A motor turns an underwater claw about its own axis. This part is the driven gear, fixed to the back of the claw's plate.

Datum: that plate's rear face, z 0, with the fixed bracket toward −z.

- Pinion: 7 teeth, module 3, 25°, shift +0.375, tip diameter 28, z −10 to −1, centre distance 51. Torque 0.4 N m.
- Guide tube: 21.9 diameter, through the middle.
- Claw plate: M3 threads at x ±20, y ±13.
- Wrist bearing: its flange faces the part at z −17.5, inside a 30.4 mm opening.
- Fixed stop lug: radius 17 to 25, top at z −9, covering all angles more than 109.6° from +x. The claw must stop at ±100°.
- Fixed magnetic switch: at x −29, face at z −11.5; it needs a 6 × 4 magnet.
- Sandy sea water. 20 a year.

Centres of 51 at module 3 leave 27 teeth for the wheel, with a shift of −0.375 to match the pinion. Sand decides the rest of the tooth: each gear is thinned by 0.4, and round roots leave 2 mm under the pinion's tips. The tooth load is 0.4 / 0.0105 = 38 N, about 7 MPa at the tooth's foot over the 7 mm of face in mesh, so printed PA12 is enough.

A 30 mm hub runs back to z −17.1 and leaves 0.4 of end play at the bearing. The bore is reamed to 22.

An M4 insert at 21 radius on +x takes a screw whose 7 mm head is the stop. The head covers 9.6° to each side, so it meets the lug at 100°. The four M3 heads are sunk flush, because the lug passes 1 mm away. The magnet sits in a blind pocket on the plate's side, and the plate shuts it in.

The model, in CadQuery:

```python
"""Wheel."""

import math
import cadquery as cq

SLIP = 0.1
EDGE = 0.5
GUIDE_SEAT = 22
PLATE_Z = 240
MAGNET_D = 6
MAGNET_L = 4
ROLL_PEG_R = 21
MODULE, PRESSURE_ANGLE, BACKLASH, ROOT_ROOM = 3, 25, 0.4, 2  # coarse teeth, each thinned by the backlash, with round roots that pass sand
WHEEL_TEETH = 27
WHEEL_W = 8
PINION_TEETH = 7
PINION_SHIFT, PINION_ADDENDUM = 0.375, 0.8  # in modules: no undercut, and a contact ratio of 1.16
WHEEL_TIP, PINION_TIP = MODULE * (WHEEL_TEETH / 2 + 1 - PINION_SHIFT), MODULE * (PINION_TEETH / 2 + PINION_ADDENDUM + PINION_SHIFT)
CENTRES = MODULE * (WHEEL_TEETH + PINION_TEETH) / 2
WHEEL_HUB_D = 30
WHEEL_MAGNET_R = 29
WHEEL_HOLES, WHEEL_SEAT = (40, 26), 5.6  # the heads of the wheel's screws are sunk, and pass the fixed stop lug
BRACKET_Z = (179.4, 220.5)
ROLL_FLANGE_T = 2
END_PLAY = 0.4
WHEEL_HUB_L = PLATE_Z - WHEEL_W - (BRACKET_Z[1] + ROLL_FLANGE_T + END_PLAY)
PAN = {2.2: (4.2, 1.8), 3: (5.6, 2.4), 4: (8, 3.1)}
CLEAR = {2.2: 2.5, 3: 3.4, 4: 4.5, 6: 6.6}


def polar(r, angle):
    return r * math.cos(math.radians(angle)), r * math.sin(math.radians(angle))


def turned(point, angle):
    x, y = point
    return polar(math.hypot(x, y), math.degrees(math.atan2(y, x)) + angle)


def gear_section(teeth, shift, tip, root):
    """Involute teeth with fully rounded roots; the middle of a tooth lies on +x."""
    pitch, pressure = MODULE * teeth / 2, math.radians(PRESSURE_ANGLE)
    base = pitch * math.cos(pressure)
    thick = MODULE * (math.pi / 2 + 2 * shift * math.tan(pressure)) - BACKLASH
    start = math.pi / teeth - thick / (2 * pitch) - (math.tan(pressure) - pressure)
    rolls = [math.sqrt((tip / base) ** 2 - 1) * math.sqrt(k / 6) for k in range(7)]
    flank = [polar(base * math.hypot(1, roll), math.degrees(start + roll - math.atan(roll))) for roll in rolls]  # of the gap on +x
    foot = (root + flank[0][1], flank[0][1])
    side = [foot, *flank]
    gap = [(x, -y) for x, y in reversed(side)] + [(root, 0)] + side

    step = 360 / teeth
    section = cq.Workplane("XY").moveTo(*turned(gap[0], step / 2))
    for k in range(teeth):
        angle = (k + 0.5) * step
        p = [turned(point, angle) for point in gap]
        for i in (1, 3, 5):
            section = section.threePointArc(p[i], p[i + 1])
        section = section.lineTo(*p[7]).threePointArc(p[8], p[9]).lineTo(*p[10])
        for i in (11, 13, 15):
            section = section.threePointArc(p[i], p[i + 1])
        section = section.threePointArc(polar(tip, angle + step / 2), turned(gap[0], angle + step))
    return section.close()


def wheel_section():
    return gear_section(WHEEL_TEETH, -PINION_SHIFT, WHEEL_TIP, CENTRES - PINION_TIP - ROOT_ROOM)


def make_wheel():
    """z = 0 lies on the claw plate; the hub points to -z."""
    back = cq.Workplane(cq.Plane(origin=(0, 0, -WHEEL_W), xDir=(1, 0, 0), normal=(0, 0, -1)))
    hub = back.circle(WHEEL_HUB_D / 2).extrude(WHEEL_HUB_L)
    bore = cq.Workplane("XY").circle(GUIDE_SEAT / 2).extrude(-WHEEL_W - WHEEL_HUB_L)

    magnet_r = (MAGNET_D + SLIP) / 2
    magnet_z = -MAGNET_L - SLIP
    magnet = (
        cq.Workplane("XZ", origin=(-WHEEL_MAGNET_R, 0, 0))
        .polyline([(0, 0), (magnet_r, 0), (magnet_r, magnet_z), (0, magnet_z - 0.3 * MAGNET_D)])
        .close()
        .revolve(360, (0, 0, 0), (0, 1, 0))
    )

    return (
        wheel_section()
        .extrude(-WHEEL_W)
        .union(hub)
        .cut(bore)
        .faces("<Z")
        .edges(cq.selectors.RadiusNthSelector(0))
        .chamfer(EDGE)
        .copyWorkplane(back)
        .rarray(*WHEEL_HOLES, 2, 2)
        .cboreHole(CLEAR[3], PAN[3][0] + 0.5, WHEEL_W - WHEEL_SEAT)
        .copyWorkplane(back)
        .pushPoints([(ROLL_PEG_R, 0)])
        .hole(4 + 1, 6 + 1)
        .cut(magnet)  # the claw plate shuts the magnet in
    )


result = make_wheel()
```
